The windings of a small motor must be kept off the steel in their slots. This part does that, one to a slot, 240,000 a year.

Measured from the motor's axis, a slot lies between two poles 45 degrees apart, each 6 mm wide. Along the poles it runs from 19.6 mm, at the back of the pole shoes, to 25 mm at the yoke. The yoke wall has a blunt corner in its middle, rounded to 12.4 mm; the other corners have a radius of 0.75 mm. A mouth 1.9 mm wide opens to the bore. The winder's needle works through it and lays 0.85 mm enamelled wire tight against the part.

The steel stack is 92 mm long, give or take 0.25 mm, and a plastic insulator lies flat on each end of it, over the slot's edge. The supply is up to 60 V, and the coils reach 100 °C.

Every tenth of a millimetre here is lost to copper, yet the wire is pulled hard against sharp stamped edges. Polyester film of 0.35 mm is tough enough for that and stands 100 °C. It is drawn hot to the slot's profile in long lengths and cut off, so one section serves for any stack length.

The section follows the slot's wall: along the yoke, down both poles, and back along the shoes. The corners that fit the 0.75 mm slot corners have 0.4 mm inside. The two lips end 6.8 mm from each pole's middle, about 0.3 mm short of the mouth, so the needle's way stays open.

The liner is 91.6 mm long, cut within 0.1 mm either way, so that the end insulators rest on steel whatever the stack's length. The shortest stack is only 91.75 mm; a liner of 91.9 mm would be 0.15 mm too long there and hold them off, while the longest of these, 91.7 mm, still leaves 0.05 mm. In the longest stack, 92.25 mm, the shortest liner leaves at most 0.75 mm of the slot's wall bare. The wire bridges that, held 0.35 mm off the steel by the liner on one side and the insulator's edge on the other. It needs no fixing of its own: the insulators shut it in and the coils press it to the wall.

The part in CadQuery (millimetres):

```python
"""Slot liner."""

import math
import cadquery as cq

STACK_L = 92
POLES = 8
POLE_STEP = 360 / POLES
POLE_W = 6
SHOE_BACK = 19.6  # from the axis, along a pole
YOKE = 25
OCTAGON_CORE = 12.6  # every octagon's corner radius is its apothem less this
SLOT_R = 0.75
LINER_T = 0.35
LINER_L = STACK_L - 0.4  # cut within 0.1 either way; the shortest stack is 0.25 under STACK_L
LINER_LIP = 6.8  # from the pole's middle


def turned(point, angle):
    """A point turned about the origin."""
    c, s = math.cos(math.radians(angle)), math.sin(math.radians(angle))
    return (point[0] * c - point[1] * s, point[0] * s + point[1] * c)


def prism(corners, length):
    """A prism on a polygon of (x, y, radius) corners, centred on the XY plane."""
    body = (
        cq.Workplane("XY", origin=(0, 0, -length / 2))
        .polyline([c[:2] for c in corners])
        .close()
        .extrude(length)
    )
    for radius in sorted({c[2] for c in corners} - {0}):
        spots = [c[:2] for c in corners if c[2] == radius]
        body = (
            body.edges("|Z")
            .filter(lambda e: any(math.dist(e.Center().toTuple()[:2], s) < 1e-4 for s in spots))
            .fillet(radius)
        )
    return body


def liner_corners(inset):
    """The liner's folded line, that far in from the slot's wall."""
    half = POLE_STEP / 2
    back, side, yoke = SHOE_BACK + inset, POLE_W / 2 + inset, YOKE - inset
    low = [turned(p, -half) for p in ((back, LINER_LIP), (back, side), (yoke, side))]
    return low + [(yoke / math.cos(math.radians(half)), 0)] + [(x, -y) for x, y in low[::-1]]


def liner_section():
    wall, room = liner_corners(0), liner_corners(LINER_T)
    radii = [0, SLOT_R, SLOT_R, YOKE - OCTAGON_CORE, SLOT_R, SLOT_R, 0]
    return [(*p, r) for p, r in zip(wall, radii)] + [(*p, r and r - LINER_T) for p, r in zip(room, radii)][::-1]


result = prism(liner_section(), LINER_L)
```
